Inside a robot's wrist, a short gear train carries the last axis's drive from one shaft to another 108 mm away, through an idler halfway. Both shafts carry the same gear, and that gear is yours.

The idler: module 2, 27 teeth, 14 wide, standard 20 degree involute. Measured outward from the shaft's bearing, it lies at 7 to 21 mm. The bearing's inner ring is 15 x 20.4 mm. The flange round the bearing is level with it and carries four screw heads, 5 high, on a 64 mm circle.

The shaft has an involute spline, module 0.5, 26 teeth, 14 mm outside, full from 7 mm outward, and a circlip groove that begins at 21. A cover closes the room at 24.

Torque 8 N m steady, 22 at peak, both ways, up to 6,000 rpm, in fluid grease. 600 a year.

Equal shafts 54 mm from the idler ask for its twin: module 2, 27 teeth, 58 mm across the tips, 14 wide. The peak of 22 N m puts 22 / 0.027 = 815 N on a tooth and bends it with about 80 MPa. That is modest, but the gear runs fast and reverses, so I take 42CrMo4, hobbed, induction-hardened and then ground on the flanks: at 6,000 rpm the teeth run at 17 m/s, too fast to leave them as hardening warps them.

The tips reach over the screw heads beside the bearing. A hub 7 mm long therefore stands between bearing and teeth and clears the heads by 2 mm. It is 19.5 mm across, so it touches the inner ring and not the outer. Total length is 21 mm, up to the circlip.

A keyway would cut deep into such a small hub. The spline has 26 teeth, 14 mm long; even if only half of them bear, the peak presses their flanks with about 20 MPa. It is broached from a 12 mm bore, which needs no grinding: the shaft's spline measures about 11.8 mm at its roots and never touches it. The spline itself centres the gear, so the teeth are ground with the gear on a splined arbor. The teeth are cut 0.12 mm thin for backlash.

CAD program (CadQuery, mm):

```python
"""Train gear."""

import math
import cadquery as cq


class Teeth:
    """backlash: what a tooth is cut thin, in modules."""

    def __init__(self, module, count, start, width, backlash=0.06):
        self.module = module
        self.count = count
        self.start = start
        self.width = width
        self.backlash = backlash


def polar(radius, angle):
    return radius * math.cos(math.radians(angle)), radius * math.sin(math.radians(angle))


TRAIN_TEETH = Teeth(2, 27, 7, 14)
FINE_SPLINE = Teeth(0.5, 26, 0, 8, 0)
FINE_BORE = FINE_SPLINE.module * (FINE_SPLINE.count - 2)
HUB_D, HUB_LENGTH = 19.5, 7
RIM_D, LENGTH = 58, 21
EDGE = 0.3


def half_tooth(teeth, radius):
    """Half the angle, in radians, that an involute tooth of 20 degrees fills at a radius."""
    pressure = math.radians(20)
    at = math.acos(min(teeth.module * teeth.count / 2 * math.cos(pressure) / radius, 1))
    return (math.pi / 2 - teeth.backlash) / teeth.count + math.tan(pressure) - pressure - math.tan(at) + at


def tooth_gaps(teeth):
    pitch = teeth.module * teeth.count / 2
    root, tip, base = pitch - 1.205 * teeth.module, pitch + 1.25 * teeth.module, pitch * math.cos(math.radians(20))
    side = [polar(r, 180 / teeth.count - math.degrees(half_tooth(teeth, r))) for r in (root, max(base, root + 0.2), pitch, tip)]
    other = [(u, -v) for u, v in side]
    gap = (
        cq.Workplane("XY", origin=(0, 0, teeth.start))
        .moveTo(*other[1])
        .lineTo(*other[0])
        .lineTo(*side[0])
        .lineTo(*side[1])
        .threePointArc(side[2], side[3])
        .lineTo(*other[3])
        .threePointArc(other[2], other[1])
        .close()
        .extrude(teeth.width)
        .val()
    )
    return (
        cq.Workplane("XY")
        .polarArray(0, 180 / teeth.count, 360, teeth.count)
        .eachpoint(lambda loc: gap.moved(loc))
    )


def spline_outline(teeth):
    """The broached hole that takes an involute spline."""
    pitch = teeth.module * teeth.count / 2
    side = [(r, math.degrees(half_tooth(teeth, r))) for r in (pitch - 1.1 * teeth.module, pitch, pitch + teeth.module)]
    return [polar(r, 360 * k / teeth.count + way * half) for k in range(teeth.count) for way in (-1, 1) for r, half in side[::-way]]


hub, rim, bore = HUB_D / 2, RIM_D / 2, FINE_BORE / 2

blank = (
    cq.Workplane("XZ")
    .polyline([
        (hub - EDGE, 0),
        (hub, EDGE),
        (hub, HUB_LENGTH),
        (rim - EDGE, HUB_LENGTH),
        (rim, HUB_LENGTH + EDGE),
        (rim, LENGTH - EDGE),
        (rim - EDGE, LENGTH),
        (bore + EDGE, LENGTH),
        (bore, LENGTH - EDGE),
        (bore, EDGE),
        (bore + EDGE, 0),
    ])
    .close()
    .revolve(360, (0, 0, 0), (0, 1, 0))
)

splined_bore = cq.Workplane("XY").polyline(spline_outline(FINE_SPLINE)).close().extrude(LENGTH)

result = blank.cut(tooth_gaps(TRAIN_TEETH)).cut(splined_bore)
```
